- One of two blades on a drone's rotor that turns clockwise seen from above.
- It pivots on a Ø11.8 bush, 25 mm from the shaft, between two Ø22 low-friction washers 10 mm apart.
- The hub's middle block has its edge 15 mm from the pivot; the blade must swing past it, 90° each way.
- The rotor's disc may be up to 620 mm across.
- Two blades lift 41 N at about 4,000 rpm, for about 1.2 N m of shaft torque. Top speed is 6,500 rpm.
- Rain, pesticide, sun, and knocks from careless users.
- Pairs must match in weight.
- Six per drone, 3,000 a year.

Spinning pulls the blade straight, and that pull is the main load. At an estimated 45 g, centred 125 mm from the shaft, it is 0.045 x 681² x 0.125 = 2.6 kN at top speed.

The root is an eye 29 mm across, which clears the block by 0.5 mm, with a 21 mm boss 10 mm thick round a 12 mm hole. Its net section of about 134 mm² carries 19 MPa on average, and near 70 at the hole's edge. Moist PA6-GF30 bears about 110. Moulding gives every blade the same twist and nearly the same weight, and I pair them on the scales.

The tip reaches 279.5 mm from the pivot, for a 609 mm disc. Pitch falls from 20° near the root to 6° at the tip, which keeps the advance near 200 mm a turn. The chord is widest, 57 mm, at a quarter of the length, where the pitched blade measures 54 mm across seen from above. A tapering tongue blends the eye into the aerofoil.

The part in build123d (millimetres):

```python
"""Blade CW."""

import functools
import math
from build123d import *

def cos(a):
    return math.cos(math.radians(a))


def tan(a):
    return math.tan(math.radians(a))


ROOT_T, BLADE_ROOT_D, ROOT_BOSS_D, ROOT_WEB = 10, 29, 21, 5.5  # a blade pulls 2.6 kN at 6500 rpm
BUSH_D = 12
ROOT_TONGUE = (46, 9, 3)  # the eye fades into the aerofoil: length, then width and thickness at its end
BLADE_EDGE = 1
BLADE_ROWS = [(5, 12, -11, 0, 4.6, 0), (16, 14, -13, 2, 5.2, 0), (31, 15, -21, 12, 5.2, 0.3), (48, 16, -32, 20, 4.7, 0.9),
              (70, 17, -37, 19, 4.1, 1.2), (102, 17, -35, 15, 3.5, 1.2), (140, 16, -31, 11, 3.1, 1), (180, 14, -26, 9, 2.8, 0.8),
              (220, 11, -22, 7.5, 2.4, 0.6), (252, 7, -19, 6.5, 2, 0.4), (270, 2, -17, 6, 1.7, 0.3), (279.5, -5, -15, 6, 1.4, 0.1)]


def level(z):
    return Plane.XY.offset(z)


def profile(plane, points, radius=0):
    with BuildSketch(plane) as sketch:
        Polygon(*points, align=None)
        if radius:
            fillet(sketch.vertices(), radius)
    return sketch.sketch


def discs(plane, d, spots=((0, 0),), bore=0):
    with BuildSketch(plane) as sketch:
        with Locations(*spots):
            Circle(d / 2)
            if bore:
                Circle(bore / 2, mode=Mode.SUBTRACT)
    return sketch.sketch


def holes(plane, d, spots=((0, 0),), reach=60):
    """Holes that reach as far to both sides of the plane."""
    extrude(discs(plane, d, spots), reach, both=True, mode=Mode.SUBTRACT)


def blade_section(row):
    x, lead, trail, pitch, thick, camber = row
    points = []
    for step in range(-8, 9):
        u = 1 - cos(step * 90 / 8)
        half = (thick - BLADE_EDGE / 2) * 1.3 * math.sqrt(u) * (1 - u) + BLADE_EDGE / 2 * math.sqrt(u)
        y = lead + (trail - lead) * u
        points.append((y, y * tan(pitch) + 4 * camber * u * (1 - u) + math.copysign(half, step)))
    with BuildSketch(Plane.YZ.offset(x)) as section:
        with BuildLine():
            add(Edge.make_spline([Vector(p) for p in points], parameters=list(range(len(points)))))
            Line(points[-1], points[0])
        make_face()
    return section.sketch


def root_section(z):
    """The eye and its tongue, so far from the parting."""
    length, width, _ = ROOT_TONGUE
    with BuildSketch(level(z)) as section:
        r, half = (size / 2 - abs(z) * tan(2) for size in (BLADE_ROOT_D, width))
        lean = math.degrees(math.atan2(half, length) + math.acos(r / math.hypot(half, length)))
        with BuildLine():
            eye = CenterArc((0, 0), r, lean, 360 - 2 * lean)
            Polyline(eye @ 1, (length, -half), (length, half), eye @ 0)
        make_face()
    return section.sketch


@functools.cache
def make_blade_ccw():
    """Blades are weighed, and paired within 0.1 g."""
    r, (length, _, thick) = BLADE_ROOT_D / 2, ROOT_TONGUE
    with BuildPart() as root:
        loft([root_section(z) for z in (-ROOT_T, 0, ROOT_T)], ruled=True)
        flank = [(-2 * r, ROOT_WEB / 2), (1.5 * r, ROOT_WEB / 2), (length - 1, thick / 2)]
        extrude(profile(Plane.XZ, [(x, -z) for x, z in flank] + flank[::-1]), BLADE_ROOT_D, both=True, mode=Mode.INTERSECT)
    with BuildPart() as blade:
        loft([blade_section(row) for row in BLADE_ROWS])
        add(root.part)
        boss = [(0, ROOT_T / 2), (ROOT_BOSS_D / 2 - 0.2, ROOT_T / 2), (ROOT_BOSS_D / 2, 0)]
        revolve(profile(Plane.XZ, boss + [(x, -z) for x, z in boss[1::-1]]))
        holes(Plane.XY, BUSH_D)
    return blade.part


other = make_blade_ccw()
with BuildPart() as blade:
    mirror(other, about=Plane.XZ)

result = blade.part
```
